A drone's spray pipe is clamped by a long hand screw. The screw's outer end needs support, and a small locking screw that keeps it from working loose or falling out.

Datum: the pipe's axis at the clamp block's mid-thickness; x right, y up, z forward.
- Clamp block: front face at z = 8, with M3 threads at (−27, −9) and (−27, −18). Its left edge is at x = −32, from y = −4 to −34.
- Hand screw: 8 mm rod along x at y = −27, z = 0. It has a neck, 6 mm across, from x = −62.7 to −68.7. It moves 0.8 mm out and 2.2 mm in.
- Its knob starts at x = −72, and comes in to −69.8.
- Locking screw: M3 x 8 with a finger knob, pointing down into the neck at x = −65. It is used at every set-up.
- A hand may push the knob sideways with 50 N, at x = −80.
- Spray, detergent. 100 a year.

The bracket joins a flat face, a bore along x and a screw from above. Sintered PA12 makes these three directions in one piece, with no tool and no corrosion.

A 5 mm plate lies on the clamp block's front face and takes two M3 screws. Behind it a solid block, 16 mm deep, fits beside the block's left edge with 0.3 mm of play, so the bracket can't swing. The rod passes through an 8.5 mm hole.

From there an 8 mm thick arm reaches out to an eye at x = −65. The eye ends at −69, which clears the knob when it is fully in. Above it stands a boss with a 4 mm hole for a metal M3 insert, because nylon threads would wear with daily locking.

If the arm took the whole 50 N, its thinnest part, 22 mm from the hand and about 5 mm high, would see 1,100 / 32 mm³ = 34 MPa. That is about 70% of what sintered PA12 bears.

The model, in build123d:

```python
"""Side bracket. Carries the wing screw's outer end and its lock."""

from build123d import *

CLEAR = {2: 2.4, 2.5: 2.9, 3: 3.4, 4: 4.5, 5: 5.5}
INSERT_D = 4
DOWN = (Align.CENTER, Align.CENTER, Align.MAX)
HANGER_T = 16
JAW_Z = -34
JAW_SCREW = -27
WING_X, WING_TOP = -32, -4
BRACKET_SCREWS = [(-27, -9), (-27, -18)]
BRACKET_X, BRACKET_T, BRACKET_EYE_X = -50, 5, -65
ROD_D = 8
ROD_WAY = ROD_D + 0.5
LOCK_SEAT = JAW_SCREW + 10


def outline(corners):
    """A flat face from its corners: (x, y), or (x, y, radius) where one is rounded."""
    wire = Wire.make_polygon([(c[0], c[1], 0) for c in corners])
    face = Face(wire)
    for c in corners:
        if len(c) > 2 and c[2]:
            face = face.fillet_2d(c[2], [face.vertices().sort_by_distance((c[0], c[1], 0))[0]])
    return face if face.normal_at().Z > 0 else -face


def facing(origin, way, x_dir=None):
    """A place whose z axis points that way."""
    return Plane(origin, x_dir=x_dir, z_dir=way).location


near, eye = WING_X - 0.3, BRACKET_EYE_X
with BuildPart() as bracket:
    extrude(Pos(0, 0, HANGER_T / 2) * outline([(-22, WING_TOP, 3), (-22, JAW_Z, 3), (-36, JAW_Z, 3), (-42, -24, 6), (-42, WING_TOP, 3)]), BRACKET_T)
    extrude(outline([(near, WING_TOP), (near, JAW_Z + 1), (-41, JAW_Z + 1, 2), (-43, JAW_Z - 1, 2), (BRACKET_X, JAW_Z, 2), (BRACKET_X, WING_TOP - 3, 2), (-42, WING_TOP, 3)]), HANGER_T / 2, both=True)
    extrude(outline([(BRACKET_X + 4, -12), (BRACKET_X + 4, -20), (eye + 3, JAW_SCREW + 4.5), (eye - 3, JAW_SCREW + 7), (eye - 3, LOCK_SEAT), (eye + 7, LOCK_SEAT)]), 4, both=True)
    with Locations(facing((eye, JAW_SCREW, 0), (1, 0, 0))):
        Cylinder(6.5, 8)
    with Locations(facing((eye, LOCK_SEAT, 0), (0, 1, 0))):
        Cylinder(4, 6, align=DOWN)
        Hole(INSERT_D / 2, 8)
    with Locations(facing((eye, JAW_SCREW, 0), (1, 0, 0))):
        Hole(ROD_WAY / 2, near - eye + 1)
    with Locations(*BRACKET_SCREWS):
        Hole(CLEAR[3] / 2)

result = bracket.part
```
